A patient's bare forearm lies for hours in a padded trough while a machine bends the elbow. This layer touches the skin. It lies on a foam cushion whose hollow upper face has a radius of 71 mm, is 230 mm long and rises 69 degrees to each side of the lowest line. A 7 mm piping cord is to be sewn round the edge of both layers. The forearm weighs about 30 N and rubs slightly with each stroke. The pad is taken off and washed between patients; 300 are needed a year.

Skin contact over hours calls for a soft, breathing face rather than bare foam. A 3 mm felt gives that and still bends easily into the 71 mm hollow. Spread over the trough's 230 x 127 mm opening, 30 N makes only about 1 kPa, so the foam does the cushioning and this layer can stay thin.

It is cut flat by laser, which needs no cutting die, and then laid over the trough's form. Once in place its inner face has a radius of 68 mm. It covers the foam's full length and arc, so no foam edge touches the arm.

The four corners are rounded to 16 mm. A 7 mm piping cord can follow that curve under the needle, while a square corner would make it bunch up. There are no holes or slits: the sewn edge holds the layer, and nothing hard comes near the skin.

The model, in FreeCAD:

```python
"""Forearm fleece."""

from math import asin, cos, degrees, radians, sin

import FreeCAD as App
import Part
from FreeCAD import Vector

SIDE = 77
TUBE_D = 14
BAND_T = 2
FORE_DEPTH = 42
TAPE_T = 1
FOAM_T = 4
FLEECE_T = 3
PAD_CORNER = 16
PAD_EDGE_Z = 9
FORE_PAD = (-263, -33)


def trough(depth):
    """Outer radius, height of the centre and half angle of a band that lies between the side tubes."""
    r = TUBE_D / 2
    radius = (SIDE**2 + depth**2 - r**2) / (2 * (depth + r))
    return radius, radius - depth, degrees(asin(SIDE / (radius + r))) + 2


def rolled(radius, thickness, half_angle, length):
    """Part of a tube about y, hanging below its axis."""
    a = radians(half_angle)
    corners = [
        (radius - thickness, -length / 2),
        (radius, -length / 2),
        (radius, length / 2),
        (radius - thickness, length / 2),
    ]
    points = [Vector(r * sin(a), y, -r * cos(a)) for r, y in corners]
    profile = Part.Face(Part.makePolygon(points + points[:1]))
    return profile.revolve(Vector(0, 0, 0), Vector(0, 1, 0), 2 * half_angle)


def pad_shape(depth, span):
    """Outer radius, half angle and length of a pad."""
    radius, centre, _ = trough(depth)
    radius -= BAND_T + TAPE_T
    return radius, 90 - degrees(asin((centre - PAD_EDGE_Z) / radius)), span[1] - span[0]


depth = FORE_DEPTH
span = FORE_PAD
below = FOAM_T
thickness = FLEECE_T

radius, half_angle, length = pad_shape(depth, span)
part = rolled(radius - below, thickness, half_angle, length)
part = part.makeFillet(PAD_CORNER, [e for e in part.Edges if abs(e.Length - thickness) < 1e-4])

result = part
Part.show(result)
```
